This frame closes the plain end of a hand-dipped wafer carrier, holds four 10 mm round bars in place and stands on the tank floor; 300 are needed a year. With the floor and the carrier's middle as datum, the bars' axes lie 28 mm either side at 14 mm height and 51.2 mm either side at 51 mm, all square to the frame, and their ends stop 7 mm short of its middle plane. Wafers resting on the lower pair push those bars apart with 0.36 N a side at this frame, and the full 5 N can land on it when the carrier is set down end first, in acids at up to 150 °C and then water at 20 °C, with no place where liquid may stay. The carrier also meets dilute ammonia at up to 80 °C, but never HF, and must stand 20 to 300 °C.

The loads are small; the acid, the chill and the drainage decide. Fused quartz takes all three, and 300 a year suits saw-cut rod fused flat on a graphite plate rather than a mould.

Six 8 mm rods make the frame. The feet stand straight below the lower bars, so a landing goes directly into them: set down level, with only two of the carrier's four soles touching, 2.5 N on a 41 mm² sole is 0.06 MPa. End first, only the soles' edges land, which is still to be tested. A lower crossbar ties the lower bars against the wafers' push. Struts lean outward to the upper bars, and an upper crossbar holds those apart.

Each corner is a solid 10 mm round that reaches 7 mm inward to meet its bar flush and 5 mm outward, where it is rounded at R4. Blends of R2.5 fill the angles between the rods, so no crevice holds acid. Both soles are ground in one pass and chamfered 0.4 mm against chipping.

CAD program (build123d, mm):

```python
"""End frame. Two crossbars, two struts and two feet of plain rod, fused through at four corners."""

from build123d import *

RAIL_D = 10
ROD_D = 8
LOWER_Y, LOWER_Z = 28, 14
UPPER_Y, UPPER_Z = 51.2, 51  # the upper bars are slotted: the slots take 3.5 of a wafer's edge, and their floors clear it by 0.5
CROSSBAR_Y, CROSSBAR_Z = 49, 53
SOLE_CHAMFER = 0.4
BLEND_R = 2.5
CORNER_IN = 7  # from a frame's middle plane to the rail's end
CORNER_OUT = 5
CORNER_END_R = 4
SOLE = Vector(0, LOWER_Y, 0)
LOWER_CORNER = Vector(0, LOWER_Y, LOWER_Z)
UPPER_CORNER = Vector(0, UPPER_Y, UPPER_Z)
CROSSBAR_END = Vector(0, CROSSBAR_Y, CROSSBAR_Z)
STEM_ROOT = Vector(0, 0, CROSSBAR_Z)


def rod(start, end, ball_d=0):
    """A rod in a frame's middle plane; the flame may have melted its start to a ball."""
    plane = Plane(start, x_dir=(1, 0, 0), z_dir=end - start)
    with BuildPart() as length:
        with BuildSketch(plane):
            Circle(ROD_D / 2)
        extrude(amount=(end - start).length)
        if ball_d:
            with Locations(plane):
                Sphere(ball_d / 2)
    return length.part


def corner():
    """The joint in which a rail ends, rounded on the outside."""
    with BuildPart() as joint:
        with BuildSketch() as section:
            with Locations((-CORNER_IN, 0)):
                Rectangle(CORNER_IN + CORNER_OUT, RAIL_D / 2, align=Align.MIN)
            fillet(section.vertices().group_by(Axis.X)[-1].sort_by(Axis.Y)[-1], CORNER_END_R)
        revolve(axis=Axis.X)
    return joint.part


foot = rod(SOLE, LOWER_CORNER)
strut = rod(LOWER_CORNER, UPPER_CORNER)
lower_crossbar = rod(Vector(0, 0, LOWER_Z), LOWER_CORNER)
upper_crossbar = rod(CROSSBAR_END, STEM_ROOT, ball_d=ROD_D)
with BuildPart() as frame:
    add([foot, strut, lower_crossbar, upper_crossbar, Pos(LOWER_CORNER) * corner(), Pos(UPPER_CORNER) * corner()])
    fillet(frame.edges(Select.NEW), BLEND_R)
    chamfer(frame.edges().sort_by(Axis.Z)[0], SOLE_CHAMFER)
    mirror(about=Plane.XZ)

result = frame.part
```
